Three gas outlets at the rear of a dryer hang from one lug under the frame's upper rear rail, a 30 mm square steel tube with 2 mm walls; 40 lugs are needed a year. Seen from the front, with sizes to the right of the vent block's axis and down from the rail's underside, two threaded M20 × 1 outlets with 30 mm nuts sit at (82, 22) and (119, 31), and the vent block takes two M5 screws at (±13, 15). The block reaches forward under the lug with its top 30 mm down, and a hand valve beside it fills the space from 36 to 56 mm across and from 35 mm down; a bursting disc can push the lower outlet along its axis with 12.8 MPa × π/4 × 4.6² = 210 N.

All three outlets can share one flat plate, laser-cut from 5 mm S235. It is welded to the rail along its 160 mm top edge and coated with the frame.

The outline has a step. Over the vent block and the hand valve the plate is only 27 mm high, which leaves 3 mm above the block and 8 mm above the valve. To the right of the valve, with 7 mm between them, it goes down to 50 mm to carry the two outlets.

Their Ø20.5 holes are centred at least 19 mm from the plate's edges, because a 30 mm nut reaches 17.3 mm at its corners and should bear fully. Two Ø5.5 holes take the block's screws.

The burst load acts 31 mm below the weld. Counting only the 75 mm wide deep part, the stress is 210 × 31/(75 × 5²/6) = 21 MPa. A 6 mm radius eases the step's inner corner.

The part in build123d (millimetres):

```python
"""Outlet lug. Drawn as seen from the front, with y up: the vent block's axis is at x = 66, and the underside of the upper rear rail, from which the lug hangs, at y = 795."""

from build123d import *

M3, M4, M5, M6, M8, M16 = (3, 0.5), (4, 0.7), (5, 0.8), (6, 1), (8, 1.25), (16, 2)
M14_FINE = (14, 1)
M20_FINE = (20, 1)
M22_FINE = (22, 1.5)
CLEAR = {M3: 3.4, M4: 4.5, M5: 5.5, M6: 6.6, M8: 9, M16: 17, M14_FINE: 14.5, M20_FINE: 20.5, M22_FINE: 22.3}
BOX = 30
FRAME_PLATE = 5
BED_TOP = 830
BED_Z = BED_TOP - FRAME_PLATE
TUBE_LEVEL, TUBE_STEP = 782, 9  # the tubes cross under the bed in layers
OUTLETS = ((148, TUBE_LEVEL - TUBE_STEP), (185, TUBE_LEVEL - 2 * TUBE_STEP))
LUG_MARGIN, LUG_R, LUG_STEP_Z = 19, 6, 768  # the outlet lug, which steps up over vent block and hand vent
BLOW_OFF_X, BLOW_OFF_Z = 66, 750  # the collector's relief line runs straight to the vent block
VENT_BLOCK = (44, 60, 30)
VENT_SCREWS = 26
VENT_SCREW_Z = 30
LOW, CUT = (Align.CENTER, Align.CENTER, Align.MIN), Mode.SUBTRACT
UP = (0, 0, 1)
HERE = Location()


def pair(dx, z=0):
    return [Pos(s * dx / 2, 0, z) for s in (-1, 1)]


def out(at, z):
    return at * Pos(0, 0, z)


def rod(d, z0, z1, *places, mode=Mode.ADD):
    with Locations(*[out(at, z0) for at in places or [HERE]]):
        Cylinder(d / 2, z1 - z0, align=LOW, mode=mode)


def bore(d, z0, z1, *places):
    rod(d, z0, z1, *places, mode=CUT)


def outline(points, plane=Plane.XY):
    """A closed sketch through (u, v) or (u, v, corner radius)."""
    with BuildSketch() as shape:
        Polygon(*[p[:2] for p in points], align=None)
        for p in points:
            if len(p) == 3:
                fillet(shape.vertices().sort_by_distance((*p[:2], 0))[0], p[2])
    return plane * shape.sketch


def through(d, *spots):
    """Holes through a flat plate, at the x and y of each place."""
    bore(d, -20, 20, *[Pos(at.position.X, at.position.Y) for at in spots])


(relief_x, _), (burst_x, burst_z), top = *OUTLETS, BED_Z - BOX
left, step, right, low = BLOW_OFF_X - VENT_BLOCK[0] / 2, relief_x - LUG_MARGIN, burst_x + LUG_MARGIN, burst_z - LUG_MARGIN
with BuildPart() as plate:
    extrude(outline([(right, top), (left, top), (left, LUG_STEP_Z, LUG_R), (step, LUG_STEP_Z, LUG_R), (step, low, LUG_R), (right, low, LUG_R)]), FRAME_PLATE, dir=UP)
    through(CLEAR[M20_FINE], *[Pos(*at) for at in OUTLETS])
    through(CLEAR[M5], *[Pos(BLOW_OFF_X, BLOW_OFF_Z + VENT_SCREW_Z) * at for at in pair(VENT_SCREWS)])

result = plate.part
```
